A long panel is to close the gap low on the side of a driverless carrier, over the bumper and in front of a recessed wall. It comes off for service.

Use the middle of the panel's lower outer edge as datum. The wall stands 53 mm further in. M6 threads are available only near the ends, in posts whose tops are 82 mm up and whose faces lie 3 mm in, at 967 mm either side of the middle, 18 and 72 mm up. The end panels' edges are at ±996 mm.

A laser scanner looks along the side from 94 mm up, so stay below that. The bumper's top is 2 mm beneath the lower edge, and its 5 mm lead rises 10 mm in from the outer face. Someone may lean on the middle with 100 N. It should hide the gap from above too. 120 a year.

The fixings are 1,934 mm apart with nothing between them, so stiffness decides the shape. A flat 3 mm strip would bow by hundreds of millimetres under a 100 N push. Turning the top edge inwards by 52 mm gives a second moment of about 94,000 mm⁴ against an inward push. An angle that is free to bend askew keeps only about 62,000 mm⁴ of that, so the middle would move 1.2 mm, leaving twist aside. The flange meets the wall after 1 mm, at about 86 N, and leans on it from there.

The same flange roofs the gap and stops 1 mm short of the wall. One bend in 3 mm DC01 sheet makes it, with a 3 mm inside radius, after laser cutting. The height is 90 mm, 4 mm under the scanner's view.

The panel is 1,988 mm long, which leaves 2 mm to each end panel. Four 7 mm holes give the M6 screws a little play for lining up the seams. The lower edge stays open, so the bumper's lead passes behind it.

The part in CadQuery (millimetres):

```python
"""Side skirt. An angle, open toward the waist; its origin is the middle of the lower outer edge."""

import cadquery as cq

HALF_W = 740
WAIST_X = 687
SKIRT_LOW = 56
SKIRT_TOP = 146
SKIRT_T = 3
SKIRT_SEAM = 995
SKIRT_SCREW_OFF = 28
SKIRT_SCREW_Z = (74, 128)
SEAM = 2


def pair(x, y=0):
    return [(-x, y), (x, y)]


SKIRT_H, SKIRT_DEEP = SKIRT_TOP - SKIRT_LOW, HALF_W - WAIST_X - 1
SKIRT_HOLE = 7

skirt = (
    cq.Workplane("XZ")
    .polyline([
        (0, 0),
        (0, SKIRT_H),
        (-SKIRT_DEEP, SKIRT_H),
        (-SKIRT_DEEP, SKIRT_H - SKIRT_T),
        (-SKIRT_T, SKIRT_H - SKIRT_T),
        (-SKIRT_T, 0),
    ])
    .close()
    .extrude(SKIRT_SEAM - SEAM / 2, both=True)
    .edges("|Y")
    .edges(cq.selectors.NearestToPointSelector((-SKIRT_T, 0, SKIRT_H - SKIRT_T)))
    .fillet(SKIRT_T)
    .edges("|Y")
    .edges(cq.selectors.NearestToPointSelector((0, 0, SKIRT_H)))
    .fillet(2 * SKIRT_T)
)

holes = (
    cq.Workplane("YZ")
    .pushPoints([spot for z in SKIRT_SCREW_Z for spot in pair(SKIRT_SEAM - SKIRT_SCREW_OFF, z - SKIRT_LOW)])
    .circle(SKIRT_HOLE / 2)
    .extrude(-SKIRT_T)
)

result = skirt.cut(holes)
```
